An overhead lifting unit rolls in a slotted box track on two trucks. This part is the body of one truck. 120 are needed a year, for indoor use.

Heights are from the track's running face, lengths from the truck's middle.

- It passes down through a slot 18 mm wide in a 3.4 mm floor. The roof is 79 mm above the running face.
- It carries two axles with 15 mm press seats. Each has a wheel 77 mm across on either side.
- Two ball bearings, 5 x 16 x 5 mm, lie flat in the slot and steer the truck. Each sits on a shim 8 mm across and 1 mm thick, which keeps its outer ring off the truck.
- The unit hangs on an M12 bolt 36.4 mm below the running face, in a fork 10.0 mm wide. The unit's top is 58.4 mm below the face, and the truck must be able to rock.
- At the end of travel it meets a rubber buffer 40 mm across, centred 39.6 mm up.
- Load: 1.7 kN at the bolt.

The load is small: 1700 N on a 12 mm bolt in 9.53 mm plate bears with 15 MPa. The axle seats and the threads in the edge set the thickness instead. S235 plate of 9.53 mm leaves 2.3 mm beside an M5 thread, passes the slot with 4 mm each side, and enters the fork with 0.5 mm of play.

One laser-cut outline does the rest. The axle seats, reamed to 15 mm, are 82 mm apart and 38.5 mm up, which leaves 5 mm between the wheels. Shoulders 6 mm below the running face carry the steering bearings 188 mm apart, on M5 threads tapped from above. The upright ends at 82 mm from the middle rise to 60 mm, so they cover nearly all of the buffer's height. The lower edge stops 18 mm below the bolt and stays 4 mm clear of the unit, which lets the truck rock.

The model, in CadQuery:

```python
"""Bogie plate."""

import cadquery as cq

MEDIUM = 3.42
THICK = 9.53
G18, G14, G38 = 9.73, 13.16, 16.66  # ISO 228 pipe threads
PITCH = {3: 0.5, 4: 0.7, 5: 0.8, 6: 1, 7: 1, 8: 1.25, 10: 1.5, 12: 1.75, 16: 1.5, 20: 1.5, 22: 1.5, G18: 0.907, G14: 1.337, G38: 1.337}
CLEAR = {3: 3.4, 4: 4.5, 5: 5.5, 6: 6.6, 8: 9, 10: 11, 12: 13.5}  # ISO 273 clearance holes
TRACK_Z = 1849
BODY_Z = 1794
WHEEL_D = 77
AXLE_X = 41
AXLE_SEAT = 15
TRUCK_NOSE, GUIDE_X, GUIDE_SEAT = 82, 94, -6
TRUCK_HEAD = [(GUIDE_X + 10, -28), (GUIDE_X + 10, GUIDE_SEAT), (TRUCK_NOSE, GUIDE_SEAT), (TRUCK_NOSE, 60)]
BOGIE_PIN = 22
LUG_FOOT, LUG_R = 34, 18
BOGIE_DROP = TRACK_Z + MEDIUM - BODY_Z - BOGIE_PIN


def pilot_depth(d, depth):
    return depth + round(2.5 * PITCH[d])


def tapped(d, depth):
    """The room of a blind tapped hole below z = 0, with its pilot and the drill's point."""
    pilot, low = round(d - PITCH[d], 1), -pilot_depth(d, depth)
    return (
        cq.Workplane("XZ")
        .polyline([(0, 0), (d / 2, 0), (d / 2, -depth), (pilot / 2, -depth), (pilot / 2, low), (0, low - 0.3 * pilot)])
        .close()
        .revolve(360, (0, 0, 0), (0, 1, 0))
    )


half = [(LUG_FOOT, -BOGIE_DROP - LUG_R), *TRUCK_HEAD]
far_half = [(-x, z) for x, z in reversed(half)]

plate = (
    cq.Workplane("XZ")
    .polyline(half + far_half)
    .close()
    .extrude(THICK / 2, both=True)
    .faces("<Z").edges("|Y").fillet(10)
    .faces(">Z").edges("|Y").fillet(6)
    .faces("<X or >X").edges("|Y").edges("<Z").fillet(4)
)

front = cq.Workplane("XZ", origin=(0, -THICK / 2, 0))
plate = (
    plate.copyWorkplane(front)
    .pushPoints([(AXLE_X, WHEEL_D / 2), (-AXLE_X, WHEEL_D / 2)])
    .hole(AXLE_SEAT)
    .copyWorkplane(front)
    .pushPoints([(0, -BOGIE_DROP)])
    .hole(CLEAR[12])
)

for x in (GUIDE_X, -GUIDE_X):
    plate = plate.cut(tapped(5, 12).translate((x, 0, GUIDE_SEAT)))

result = plate
```
